A servo rotor turning at 1500 rpm has to be balanced in two planes without cutting its core or magnets. One such part closes each end of the core and gives the balancer somewhere to add putty, at any angle.

Interfaces, from the core's end face and the shaft's axis:
- Shaft seat: 32.05 mm, r6, ground steel. The core's key stops 7 mm inside the core.
- Core: 68 mm across. The magnets begin at radius 34.05 and end almost flush with the core; steel lying across their ends would short their flux.
- At the rear the seat runs on for 11 mm.
- At the front the shaft has a 37 mm collar, 4.76 mm from the core. The ring fills this gap, and so sets the core's place along the shaft. An undercut 2 mm wide beside the collar leaves the front ring 2.76 mm of seat.

The part must hold on the shaft by itself, and stay put at 100 °C. 24,000 a year, two per rotor.

Nothing here needs more than a flat ring, so it is stamped from S235 sheet, 4.76 mm thick, and tumbled. Only the bore is then machined.

Twelve holes of 5 mm on a 50 mm circle take the putty. They come every 30°, so any direction can be made up from two neighbours, and each holds 93 mm³. At least 6 mm of steel is left on both sides of them.

The outside is 67 mm, 0.5 mm below the core's surface all round, so the ring doesn't reach the magnets' ends.

The bore is 32 H7, up to 0.05 mm tight on the seat. At 180 °C it opens by 12e-6 x 32 x 160 = 0.06 mm and goes on with little force. Shaft and ring are both steel, so the fit stays when the motor is warm. The ring needs no keyway, since the key ends inside the core.

The part in build123d (millimetres):

```python
"""Balance ring. It stays below the magnets, so that it takes none of their flux. Its holes take the balancing putty"""

from build123d import *

CORE_BORE = 32
RING_D, RING_T, RING_HOLES, RING_HOLE_D, RING_CIRCLE = 67, 4.76, 12, 5, 50

with BuildPart() as ring:
    with BuildSketch():
        Circle(RING_D / 2)
        Circle(CORE_BORE / 2, mode=Mode.SUBTRACT)
        with PolarLocations(RING_CIRCLE / 2, RING_HOLES):
            Circle(RING_HOLE_D / 2, mode=Mode.SUBTRACT)
    extrude(amount=RING_T)

result = ring.part
```
